- Floor of a flat ultrasonic motor. Heights count from its back (z 0), positions from the shaft's axis.
- Cover: 67 mm square, corners cut 10 mm, joint at z 4, bore 63 to be centred. M2.5 threads at (±26, ±26); screw heads 4.5 x 2.5 stay inside the back. Dowel 2.5 at (-30, 19).
- Stator: hub 30 across at z 5.5, bore 18; M3 threads on radius 12 at 60, 180 and 300 degrees; dowel 2.5 at (12, 0). Its 60 mm ring vibrates; a film under it reaches down to z 4.9.
- Bearing 8 x 16 x 5, from z 1.5. The shaft ends at z 1.9 and may sink 0.5.
- Lead: 2 mm, along +x at z 2.65, through a rubber grommet 3.7 high, which the cover squeezes by 0.5. Its flange, 9 wide and 2.5 thick, lies inside; its body, 5 wide and 3.5 long, ends flush with the case's side. A 3 mm sleeve on it must stop a 20 N pull. M2 earth screw at (12, -15).
- Load: 175 N down on the hub, 0.9 N m.
- Dry rooms; 1,000 a year.

Stator and shaft must share one axis, so after milling from 6061 plate the joint face, register, stator seat, pilot and bearing pocket are turned in one setting. A thousand a year does not pay for a casting die.

The register is 62.96 mm and the pilot 17.96 mm, each with 0.04 mm of play. The pocket is 15.99 mm, a light press for the bearing, and leaves a pilot wall of about 1 mm. A 14 mm relief below it, down to z 1, leaves the shaft's end 0.4 mm clear when it sinks.

Under the vibrating ring the floor drops to z 3, which is 1.9 mm clear of the film. A bay down to z 1 gives the lead's cores room to fan out. Its neck is 2.1 mm wide: the 2 mm lead passes, the 3 mm sleeve does not. Counterbores 2.6 mm deep sink the case screws' heads, and countersinks hide the stator's.

The part in FreeCAD (millimetres):

```python
"""Base."""

import math

import FreeCAD as App
import Part
from FreeCAD import Vector

EDGE = 0.3  # broken edges and lead-ins
SLIP = 0.04  # play of a pilot in its bore, taken off the pilot
PRESS, DOWEL_PRESS = 0.01, 0.02  # interference of the rear bearing and of the dowels in the base, taken off the hole
CLEARANCE = {2: 2.4, 2.5: 2.9, 3: 3.4}
CASE = 67  # across flats
CORNER = 10  # cut off each side, at 45 degrees
HOLE_SQUARE = 52
CASE_THREAD = 2.5
CAVITY_D = 63  # also the register between base and cover
DOWEL_D = 2.5
COVER_DOWEL = (-30, 19)
STATOR_DOWEL = (12, 0)
BASE_T = 4
FLOOR_Z = 3
SEAT_D, SEAT_Z = 30, 5.5  # the stator's seat, level with the top of the register
REGISTER_BORE = 61
PILOT_D, PILOT_H = 18, 2  # centres the stator
REAR_BEARING_Z = 1.5  # shoulder for the rear bearing's outer ring
REAR_RELIEF_D, REAR_RELIEF_Z = 14, 1  # clears its inner ring and the shaft's end
CASE_HEAD_BORE, CASE_HEAD_DEPTH = 5.3, 2.6  # for a plain or knurled ISO 4762 head
STATOR_THREAD, STATOR_SCREWS, STATOR_SCREW_R, STATOR_SCREW_START = 3, 3, 12, 60
STATOR_HEAD_SUNK = 0.5
BAY_X, BAY_L, BAY_W, BAY_R, BAY_Z = 21, 10.5, 16, 3, 1  # bay in the floor where the cores fan out
NECK_W = 2.1  # from the grommet to the bay: it passes the cable and stops its crimped sleeve
GROUND_THREAD = 2
GROUND_SCREW = (12, -15)
GROMMET_W, GROMMET_L, GROMMET_H = 5, 3.5, 3.7
GROMMET_FLANGE_W, GROMMET_FLANGE_T = 9, 2.5
GROMMET_SQUEEZE = 0.5
GROMMET_Z = BASE_T + GROMMET_SQUEEZE - GROMMET_H
GROMMET_FLANGE_X = CASE / 2 - GROMMET_L - GROMMET_FLANGE_T / 2
BEARING_688 = (8, 16, 5, 10.6)
STATOR_SCREW = (STATOR_THREAD, 8, 6.72, 1.86)  # ISO 10642


def polar(radius, angle):
    return radius * math.cos(math.radians(angle)), radius * math.sin(math.radians(angle))


def circle_of(radius, count, start):
    return [polar(radius, start + 360 * k / count) for k in range(count)]


CORNER_HOLES = [(x * HOLE_SQUARE / 2, y * HOLE_SQUARE / 2) for x, y in ((1, 1), (-1, 1), (-1, -1), (1, -1))]
STATOR_HOLES = circle_of(STATOR_SCREW_R, STATOR_SCREWS, STATOR_SCREW_START)
STATOR_SINK_D = STATOR_SCREW[2] + 2 * STATOR_HEAD_SUNK


def section(*points):
    """A half section to revolve about Z, from (diameter, z) corners."""
    corners = [Vector(d / 2, 0, z) for d, z in points]
    return Part.Face(Part.makePolygon(corners + corners[:1]))


def case_outline():
    a, b = CASE / 2, CASE / 2 - CORNER
    corners = [Vector(x, y, 0) for x, y in ((a, -b), (a, b), (b, a), (-b, a), (-a, b), (-a, -b), (-b, -a), (b, -a))]
    return Part.Face(Part.makePolygon(corners + corners[:1]))


def grommet_outline():
    """In plan, about the middle of its flange."""
    r = GROMMET_FLANGE_T / 2
    end = GROMMET_FLANGE_W / 2
    y = end - r
    w = GROMMET_W / 2
    sides = Part.makePolygon([Vector(r, -y, 0), Vector(r, -w, 0), Vector(r + GROMMET_L, -w, 0),
                              Vector(r + GROMMET_L, w, 0), Vector(r, w, 0), Vector(r, y, 0)])
    return Part.Face(Part.Wire([
        Part.Arc(Vector(-r, -y, 0), Vector(0, -end, 0), Vector(r, -y, 0)).toShape(),
        *sides.Edges,
        Part.Arc(Vector(r, y, 0), Vector(0, end, 0), Vector(-r, y, 0)).toShape(),
        Part.LineSegment(Vector(-r, y, 0), Vector(-r, -y, 0)).toShape(),
    ]))


def drill(diameter, depth, x, y):
    """A hole from the back."""
    return Part.makeCylinder(diameter / 2, depth, Vector(x, y, 0))


register, pilot, top = CAVITY_D - SLIP, PILOT_D - SLIP, SEAT_Z + PILOT_H
pocket = BEARING_688[1] - PRESS
origin, axis = Vector(0, 0, 0), Vector(0, 0, 1)

base = case_outline().extrude(Vector(0, 0, BASE_T))
base = base.makeChamfer(EDGE, [e for e in base.Edges if abs(e.CenterOfMass.z - BASE_T / 2) > BASE_T / 4])

# Register, stator seat and pilot
base = base.fuse(
    section((0, BASE_T), (register, BASE_T), (register, SEAT_Z - EDGE), (register - 2 * EDGE, SEAT_Z), (pilot, SEAT_Z),
            (pilot, top - EDGE), (pilot - 2 * EDGE, top), (0, top)).revolve(origin, axis, 360)).removeSplitter()

# Pocket of the rear bearing, 16 N7
base = base.cut(
    section((0, REAR_RELIEF_Z), (REAR_RELIEF_D, REAR_RELIEF_Z), (REAR_RELIEF_D, REAR_BEARING_Z), (pocket, REAR_BEARING_Z),
            (pocket, top - EDGE), (pocket + 2 * EDGE, top), (0, top)).revolve(origin, axis, 360))

# Well under the vibrating ring
well = Part.makeCylinder(REGISTER_BORE / 2, SEAT_Z, Vector(0, 0, FLOOR_Z))
base = base.cut(well.cut(Part.makeCylinder(SEAT_D / 2, SEAT_Z, Vector(0, 0, FLOOR_Z))))

# Way of the cable: bay, neck, and the grommet's pocket
bay = Part.makeBox(BAY_L, BAY_W, SEAT_Z, Vector(BAY_X - BAY_L / 2, -BAY_W / 2, BAY_Z))
bay = bay.makeFillet(BAY_R, [e for e in bay.Edges if e.BoundBox.ZLength > SEAT_Z / 2])
neck = Part.makeBox(GROMMET_FLANGE_X - BAY_X, NECK_W, SEAT_Z, Vector(BAY_X, -NECK_W / 2, BAY_Z))
base = base.cut(bay.fuse(neck).removeSplitter())
grommet = grommet_outline().extrude(Vector(0, 0, SEAT_Z))
base = base.cut(grommet.translated(Vector(GROMMET_FLANGE_X, 0, GROMMET_Z)))

# Screws from the back, dowels, ground screw
for x, y in CORNER_HOLES:
    base = base.cut(drill(CLEARANCE[CASE_THREAD], top, x, y))
    base = base.cut(drill(CASE_HEAD_BORE, CASE_HEAD_DEPTH, x, y))
for x, y in STATOR_HOLES:
    sink_r, hole_r = STATOR_SINK_D / 2, CLEARANCE[STATOR_THREAD] / 2
    base = base.cut(drill(CLEARANCE[STATOR_THREAD], top, x, y))
    base = base.cut(Part.makeCone(sink_r, hole_r, sink_r - hole_r, Vector(x, y, 0)))  # 90 degrees
for x, y in (COVER_DOWEL, STATOR_DOWEL):
    base = base.cut(drill(DOWEL_D - DOWEL_PRESS, top, x, y))
base = base.cut(drill(GROUND_THREAD, top, *GROUND_SCREW))

result = base.removeSplitter()
Part.show(result)
```
